This rear housing and hand grip of a 30 A, 250 V twist-lock connector covers the terminals and passes the cord's pull to the front insulator. Measured forward from its rear face, the insulator seats at 39 mm with a spigot of 22 mm radius, 3 mm long, and has a notch 5.8 mm wide and 3.2 mm deep at 270°; its three 3 mm thread-forming screws, on a 17.5 mm radius at 90°, 210° and 330°, leave tubes at 27 mm and end at 18.8 mm, while terminals within 21.6 mm radius reach back to 18 mm. Two clamp jaws, 27 mm wide, slide in under the rear face from 90° and 270° on ears 2.6 mm wide and 2.2 mm thick, each bringing 67 N rearward; the one at 90° has a latch 8 mm wide that ends 22 mm from the axis and rises 1.2 mm into the housing. A rubber grommet needs a 23 mm hole in a 1.5 mm wall, its 26.8 mm foot sunk flush; 100,000 are needed yearly, in V-0 material.

Live terminals inside and a hand outside call for an insulator, so the shell is moulded in flame-retardant PA6. The barrel is 1.7 mm thick at the rim and about 2.4 mm at the floor, as bore and outside both taper for release. Thirty low ribs run into a ring at the rear, which lets the barrel leave its tool toward the rear.

Three bosses rise to 26.8 mm, just short of the tubes, and give each screw 8 mm of thread in a 2.4 mm pilot. Low ribs tie them to the wall. A tab 5.4 mm wide and 3 mm high fills the notch and carries the twist.

Under the floor, two rails with walls and lips about 2.2 mm thick hook around the jaws' ears. Their grooves widen outward by 0.6°, so side cores can draw, and a 1.2 mm stop between them locates the latched jaw. Its latch drops into a pocket 8.8 mm wide and 1.4 mm deep. The 3 mm floor is recessed to 1.5 mm around the cord hole for the grommet's foot.

The part in CadQuery (millimetres):

```python
"""Shell. z = 0 is the rear face."""

from math import cos, radians, sin, tan
import cadquery as cq

DRAFT = 0.5
SLOPE = tan(radians(DRAFT))
SLIDE_DRAFT = 0.6
SHUT_OFF = 3  # draft where steel shuts on steel
PLAY = 0.2  # between mouldings
ROOT = 0.5  # how far a rib runs into its wall
SHELL_H = 39
SPIGOT_R = 22
RIB_T = 1.2
SCREW_CIRCLE, SCREW_ANGLES = 17.5, (90, 210, 330)
TUBE_END = -12
TAB_W, TAB_H = 5.4, 3
SHELL_R, SHELL_EDGE = 23.9, 0.5
SHELL_TAPER = 0.45  # barrel and ribs widen toward the parting at the rear ring
GRIPS, GRIP_ARC, GRIP_H, GRIP_START = 30, 6.5, 0.4, 5.5
RING_H, RING_EDGE = 2, 1
BORE_R, FLOOR_T, CORD_HOLE = SPIGOT_R + PLAY, 3, 23
BOSS_R, BOSS_RIB_H = 3, 12
RAIL_L, RAIL_T, RAIL_STOP, RAIL_NOSE = 24, 2.2, 1.2, 1
SEAL_D = 26.8
SEAL_FOOT = 1.5
JAW_W = 27
EAR_W = 2.6
EAR_T = 2.2
LATCH_W = 8
LATCH_END = 22
LATCH_RAMP = 3.5
LATCH_BITE = 1.2
PILOT_3 = 2.4
PILOT_LEAD = 0.4
RING_R = SHELL_R + GRIP_H + SHELL_H * SLOPE
BORE_FOOT_R = BORE_R - (SHELL_H - FLOOR_T) * SLOPE
BOSS_TOP = SHELL_H + TUBE_END - PLAY


def outward(angle, r=1):
    return (r * cos(radians(angle)), r * sin(radians(angle)))


def around(body, angles):
    """Copies of the body, turned about the z axis."""
    return cq.Workplane("XY").newObject(
        [body.val().moved(cq.Location((0, 0, 0), (0, 0, 1), a)) for a in angles]
    )


def drafted_ring(r0, r1, z0, z1, draft=DRAFT):
    """A ring from r0 to r1 at z0, drawn up to z1; its wall narrows on the way."""
    inset = (z1 - z0) * tan(radians(draft))
    return (
        cq.Workplane("XZ")
        .polyline([(r0, z0), (r1, z0), (r1 - inset, z1), (r0 + inset, z1)])
        .close()
        .revolve(360, (0, 0, 0), (0, 1, 0))
    )


def drafted_disc(r, z0, z1, draft=DRAFT):
    """A disc on the screw circle at z0, drawn to z1; it narrows on the way, or widens if the draft is negative."""
    height = abs(z1 - z0)
    end_r = r - height * tan(radians(draft))
    return cq.Workplane(
        obj=cq.Solid.makeCone(r, end_r, height, cq.Vector(SCREW_CIRCLE, 0, z0), cq.Vector(0, 0, z1 - z0))
    )


def rail_groove(length):
    """The room for the ear of a jaw, from the stop toward +y on the +x side; z = 0 is the shell's rear."""
    x0, x1, high, opens = JAW_W / 2 + PLAY, JAW_W / 2 + EAR_W + PLAY, EAR_T + 2 * PLAY, length * tan(radians(SLIDE_DRAFT))
    sections = []
    for y, grown in ((RAIL_STOP / 2, 0), (RAIL_STOP / 2 + length, opens)):
        corners = [
            (x0 - grown, y, grown),
            (x0 - grown, y, -high - grown),
            (x1 + grown, y, -high - grown),
            (x1 + grown, y, grown),
        ]
        sections.append(cq.Wire.makePolygon([cq.Vector(*p) for p in corners], close=True))
    return cq.Workplane(obj=cq.Solid.makeLoft(sections, True))


outer_edge = cq.selectors.RadiusNthSelector(-1)
shell = (
    cq.Workplane("XZ")
    .polyline([
        (CORD_HOLE / 2, SEAL_FOOT),
        (SEAL_D / 2 + PLAY / 2, SEAL_FOOT),
        (SEAL_D / 2 + PLAY / 2, 0),
        (RING_R, 0),
        (RING_R - RING_H * SLOPE, RING_H),
        (SHELL_R + SHELL_TAPER, RING_H),
        (SHELL_R, SHELL_H),
        (BORE_R, SHELL_H),
        (BORE_FOOT_R, FLOOR_T),
        (CORD_HOLE / 2, FLOOR_T),
    ])
    .close()
    .revolve(360, (0, 0, 0), (0, 1, 0))
)
shell = shell.faces("<Z").edges(outer_edge).fillet(RING_EDGE)
shell = shell.faces(">Z").edges(outer_edge).fillet(SHELL_EDGE)
shell = shell.faces(cq.selectors.NearestToPointSelector((0, 0, FLOOR_T))).edges(outer_edge).fillet(RING_EDGE)

# grip ribs, a groove in line with the tab
grip = (
    cq.Workplane("XY", origin=(0, 0, RING_H))
    .polyline([
        outward(-GRIP_ARC / 2, SHELL_R / 2),
        outward(-GRIP_ARC / 2, 2 * SHELL_R),
        outward(GRIP_ARC / 2, 2 * SHELL_R),
        outward(GRIP_ARC / 2, SHELL_R / 2),
    ])
    .close()
    .extrude(SHELL_H - GRIP_START - RING_H, taper=DRAFT)
    .intersect(drafted_ring(SHELL_R - ROOT, RING_R - RING_H * SLOPE, RING_H, SHELL_H - GRIP_START))
)
shell = shell.union(around(grip, [-90 + (i + 0.5) * 360 / GRIPS for i in range(GRIPS)]))

# key tab
tab = (
    cq.Workplane("XY", origin=(0, -SHELL_R, SHELL_H - SHELL_EDGE))
    .rect(TAB_W, SHELL_R)
    .extrude(TAB_H + SHELL_EDGE, taper=SHUT_OFF)
    .intersect(drafted_ring(BORE_R, SHELL_R + SHELL_EDGE * SLOPE, SHELL_H - SHELL_EDGE, SHELL_H + TAB_H, SHUT_OFF))
)
shell = shell.union(tab)

# bosses of the face screws, each tied to the wall by a rib
boss = drafted_disc(BOSS_R, BOSS_TOP, FLOOR_T, -DRAFT)
rib_foot = 2 * BOSS_RIB_H * SLOPE
boss_rib = (
    cq.Workplane("XY", origin=((SCREW_CIRCLE + BORE_R + ROOT) / 2, 0, FLOOR_T))
    .rect(BORE_R + ROOT - SCREW_CIRCLE + rib_foot, RIB_T + rib_foot)
    .extrude(BOSS_RIB_H, taper=DRAFT)
)
pilot = drafted_disc(PILOT_3 / 2, BOSS_TOP, FLOOR_T)
pilot_lead = drafted_disc(PILOT_3 / 2 + PILOT_LEAD, BOSS_TOP, BOSS_TOP - 2 * PILOT_LEAD, 45)
shell = (
    shell.union(around(boss, SCREW_ANGLES))
    .union(around(boss_rib, SCREW_ANGLES))
    .cut(around(pilot, SCREW_ANGLES))
    .cut(around(pilot_lead, SCREW_ANGLES))
)

# pocket for the latch of the rear jaw
latch_pocket = (
    cq.Workplane("XY", origin=(0, (LATCH_END - LATCH_RAMP + LATCH_END + PLAY) / 2, 0))
    .rect(LATCH_W + 4 * PLAY, LATCH_RAMP + PLAY)
    .extrude(LATCH_BITE + PLAY, taper=DRAFT)
)
shell = shell.cut(latch_pocket)

# rails for the ears of the jaws, with a stop in the middle
rail_x = JAW_W / 2 + PLAY
rail_end = rail_x + EAR_W + RAIL_T
rail = (
    cq.Workplane("XY")
    .polyline([
        (rail_x, -RAIL_L / 2),
        (rail_end - RAIL_NOSE, -RAIL_L / 2),
        (rail_end, -RAIL_L / 2 + RAIL_NOSE),
        (rail_end, RAIL_L / 2 - RAIL_NOSE),
        (rail_end - RAIL_NOSE, RAIL_L / 2),
        (rail_x, RAIL_L / 2),
    ])
    .close()
    .extrude(-EAR_T - 2 * PLAY - RAIL_T, taper=DRAFT)
)
groove = rail_groove(RING_R)
shell = (
    shell.union(around(rail, (0, 180)))
    .cut(around(groove, (0, 180)))
    .cut(around(groove.mirror("XZ"), (0, 180)))
)

result = shell
```
